All cables and air lines enter a robot's base through one panel, which also carries a circuit board and the protective earth. It closes a cast box whose rim measures 112 × 146 mm with 7 mm corners, on walls 4 mm thick. From the middle of the rim's lower edge, the box's M4 screws pass at (±49, 7) and (±49, 139). The board's M3 spacers stand at (±37, 64) and (±37, 124). The harness behind sets the places of the sockets: an M40 for motor power at (2, 28), M12 at (37, 42) and (36, 21), an M16 air coupling at (−36, 28), and an M4 earth stud at (−38, 48). The sockets clamp with nuts. People push and pull a 220 g plug on a stiff 18 mm cable. Indoors, IP40, 300 a year.

A flat panel full of holes is a laser job: every opening and the outline come in one cut. I take S235 steel, 1.9 mm thick and zinc plated. It conducts, so the earth stud, the metal sockets and the box are joined through the plate itself.

The outline repeats the box's rim, so no edge stands out. The socket holes are 0.3 mm over their threads: 40.3, 12.3 and 16.3. The narrowest metal between two of them, from the M40 to the lower M12, is 8.4 mm, and the nuts there still clear each other by about 1.5. The M40's nut reaches 25.1 mm at its corners, and the box's wall begins 24 mm below the socket's centre: a corner that points straight down would lie 1.1 mm over the wall and keep the panel from closing. So this nut is held with a flat toward the lower edge while the socket is tightened, which leaves 2.25 mm to the wall. Screws and stud get 4.5 mm holes, the board's spacers 3.4.

The large plug levers on the panel low down, 21 mm above the line of the two lower box screws.

CAD program (build123d, mm):

```python
"""Connector plate. The origin lies 30 mm below the middle of the rim's lower edge, and z points into the box."""

import math
from build123d import *

def corners(u, v, centre=(0, 0)):
    return [(centre[0] + a * u, centre[1] + b * v) for a, b in ((-1, -1), (1, -1), (1, 1), (-1, 1))]


def rounded(u0, u1, v0, v1, r):
    """The corner circles of a rounded rectangle."""
    return [(u0 + r, v0 + r, r), (u1 - r, v0 + r, r), (u1 - r, v1 - r, r), (u0 + r, v1 - r, r)]


PAD_HALF = 56
BOX_LEVELS = (30, 176)
BOX_SCREWS = corners(PAD_HALF - 7, (BOX_LEVELS[1] - BOX_LEVELS[0]) / 2 - 7, (0, sum(BOX_LEVELS) / 2))
BOX_OUTLINE = rounded(-PAD_HALF, PAD_HALF, *BOX_LEVELS, 7)
PANEL_T = 1.9
MOTOR_SOCKET, DATA_SOCKET, SIGNAL_SOCKET, AIR_SOCKET, EARTH_STUD = (2, 58), (37, 72), (36, 51), (-36, 58), (-38, 78)
SOCKET_M40, SOCKET_M12, SOCKET_AIR = (40, 50, 24), (12, 16, 12), (16, 21, 14)  # hole, collar, reach
BOARD_LEVEL = 124
BOARD_SCREWS = corners(37, 30)
LESS = Mode.SUBTRACT


def wrap(circles, inset=0):
    """The arcs (start, middle, end, centre, radius) of an outline that runs anticlockwise round circles, joined by their tangents."""
    ways = [math.atan2(b[1] - a[1], b[0] - a[0]) + math.asin((a[2] - b[2]) / math.dist(a[:2], b[:2])) for a, b in zip(circles, circles[1:] + circles[:1])]
    arcs = []
    for k, (u, v, r) in enumerate(circles):
        sweep = (ways[k] - ways[k - 1]) % math.tau - math.tau * (r < 0)
        turns = [ways[k - 1] + sweep * share for share in (0, 0.5, 1)]
        radius = max(r - inset, min(r, 1)) if r > 0 else r - inset
        back = (radius - r + inset) / math.cos(sweep / 2) if radius != r - inset else 0
        centre = (u - back * math.sin(turns[1]), v + back * math.cos(turns[1]))
        arcs.append((*((centre[0] + radius * math.sin(t), centre[1] - radius * math.cos(t)) for t in turns), centre, radius))
    return arcs


def contour(circles, inset=0):
    arcs, edges = wrap(circles, inset), []
    for arc, following in zip(arcs, arcs[1:] + arcs[:1]):
        edges += [Edge.make_three_point_arc(*arc[:3]), Edge.make_line(arc[2], following[0])]
    return Wire(edges)


with BuildPart() as plate:
    with BuildSketch():
        add(Face(contour(BOX_OUTLINE)))
        with Locations(*BOX_SCREWS, EARTH_STUD):
            Circle(2.25, mode=LESS)
        with Locations(*[(u, BOARD_LEVEL + v) for u, v in BOARD_SCREWS]):
            Circle(1.7, mode=LESS)
        for socket, at in ((SOCKET_M40, MOTOR_SOCKET), (SOCKET_M12, DATA_SOCKET), (SOCKET_M12, SIGNAL_SOCKET), (SOCKET_AIR, AIR_SOCKET)):
            with Locations(at):
                Circle(socket[0] / 2 + 0.15, mode=LESS)
    extrude(amount=PANEL_T)

result = plate.part
```
